- Frame of a bench shaker: it carries the motor and three cranks that swing a platform, and stands on four feet. 3,000 a year.
- x and y count from the orbit's middle (+y rearward), z from the underside.
- Cranks at (0, -26) and (±39, 26): each has two 19 mm bearings, fitted from above, at z = 10 to 23. Below them a circlip sweeps 14 mm.
- Pulley rims of 80 mm at (0, -26) and 32 mm at (0, -93) reach z = 7. The belt comes off downward.
- Motor bracket at z = 23, M4 at (±30, -93); its pulley enters from above.
- M4 from below: feet (±78, 60), (±78, -146); cover (±56, 7), (±56, -93). Wire clip on top: M4, (-65, -120).
- Keep clear: counterweight from z = 24; funnel 111 wide behind y = 42; circuit board 104 wide before y = -116.
- Rocking moment: 3.3 N m. The other parts and full tubes weigh 2.7 kg.

Weight decides the material. In cast iron this shape weighs 3 kg, so the feet resist rocking with 5.7 x 9.81 x 0.078 = 4.4 N m. In aluminium it would weigh about 1.1 kg and leave about 3 N m, less than the 3.3 needed.

Sand casting suits 3,000 heavy, simple pieces a year. The sides have 1.5° of draft both ways from a parting plane at 14 mm, which is also the top of the toes.

A tunnel 96 mm wide and 8 mm high clears the top of the 80 mm pulley by 1 mm and is open below for the belt. The 15 mm of iron above it takes bearing seats 13 mm deep. The remaining 2 mm, bored to 16 mm, is a ledge under the lower ring. Seats of 19.04 mm leave room for retaining compound, so the cranks can align before it sets.

The 42 mm notch lets the motor's 32 mm pulley down. Arms 16 mm wide pass beside the funnel and the circuit board, and toes reach out to the feet.

CAD program (CadQuery, mm):

```python
"""Chassis."""

import cadquery as cq


def grid(x, y):
    return [(i * x, j * y) for i in (-1, 1) for j in (-1, 1)]


CASE = 190, 265, 25, 38  # width, length, front and rear corner radius
FOOT_X = 78
FOOT_Y = 103
FEET, MOUNTS = grid(FOOT_X, FOOT_Y), grid(56, 50)  # screws through the base into the chassis: the feet's and the belt cover's
ORBIT_Y = 43
CRANKS = [(0, -26), (-39, 26), (39, 26)]
BEARING_D = 19
BEARING_W = 6
BEARING_LIP = 16
SEAT_D = BEARING_D + 0.04  # bonded: the rings find their places on the three cranks before the compound sets
WAVE_H = 1
CHASSIS_H = 23
CHASSIS_W = 146
CHASSIS_ENDS = (-109, 40)
ARM_W = 16
TOE_H = 14
NOTCH_W = 42
TUNNEL_W = 96
TUNNEL_H = 8
TAP_DEPTH = 12
CENTRES = 67
BRACKET_SCREW = 30
CHASSIS_CLIP = (-65, -120)
JOURNAL = 2 * BEARING_W + WAVE_H
MOTOR_Y = CRANKS[0][1] - CENTRES
BRACKET_HOLES = [(-BRACKET_SCREW, MOTOR_Y), (BRACKET_SCREW, MOTOR_Y)]
INSIDE_R = 4
OUTSIDE_R = 3


def chassis_plan(toes):
    front, back = CHASSIS_ENDS
    arm = (CHASSIS_W - ARM_W) / 2
    r = ARM_W / 2
    inner, outer = arm - r, arm + r
    low, high = -ORBIT_Y - FOOT_Y, -ORBIT_Y + FOOT_Y
    notch = NOTCH_W / 2
    if toes:  # arms and toes, out to the feet
        side = [
            (inner, high),
            (arm, high + r),
            (FOOT_X, high + r),
            (FOOT_X, high - r),
            (outer + INSIDE_R, high - r),
            (outer, high - r - INSIDE_R),
            (outer, low + r + INSIDE_R),
            (outer + INSIDE_R, low + r),
            (FOOT_X, low + r),
            (FOOT_X, low - r),
            (arm, low - r),
            (inner, low),
        ]
    else:
        side = [(inner, high), (outer, high), (outer, low), (inner, low)]
    half = [
        (inner - INSIDE_R, back),
        (inner, back + INSIDE_R),
        *side,
        (inner, front - INSIDE_R),
        (inner - INSIDE_R, front),
        (notch + OUTSIDE_R, front),
        (notch, front + OUTSIDE_R),
        (notch, MOTOR_Y),
    ]
    points = half + [(-x, y) for x, y in reversed(half)]

    # straight lines and tangent arcs take turns around the outline
    plan = cq.Workplane("XY").workplane(offset=TOE_H).moveTo(*points[-1])
    for line_end, arc_end in zip(points[::2], points[1::2]):
        plan = plan.lineTo(*line_end).tangentArcPoint(arc_end, relative=False)
    return plan.close()


def chassis_casting():
    lower = chassis_plan(toes=True).extrude(-TOE_H, taper=1.5)
    upper = chassis_plan(toes=False).extrude(CHASSIS_H - TOE_H, taper=1.5)
    return lower.union(upper)


tunnel = cq.Workplane("XY").box(TUNNEL_W, 2 * CASE[1], TUNNEL_H, centered=(True, True, False))
top = cq.Workplane("XY", origin=(0, 0, CHASSIS_H))
underside = cq.Workplane(cq.Plane(origin=(0, -ORBIT_Y, 0), xDir=(1, 0, 0), normal=(0, 0, -1)))

chassis = (
    chassis_casting()
    .cut(tunnel)
    .copyWorkplane(top)
    .pushPoints(CRANKS)
    .cboreHole(BEARING_LIP, SEAT_D, JOURNAL)
    .copyWorkplane(top)
    .pushPoints([*BRACKET_HOLES, CHASSIS_CLIP])
    .cboreHole(3.3, 4, TAP_DEPTH - 2, TAP_DEPTH)
    .copyWorkplane(underside)
    .pushPoints(MOUNTS)
    .cboreHole(3.3, 4, TAP_DEPTH, TAP_DEPTH + 2)
    .copyWorkplane(underside)
    .pushPoints(FEET)
    .hole(4)
)

result = chassis
```
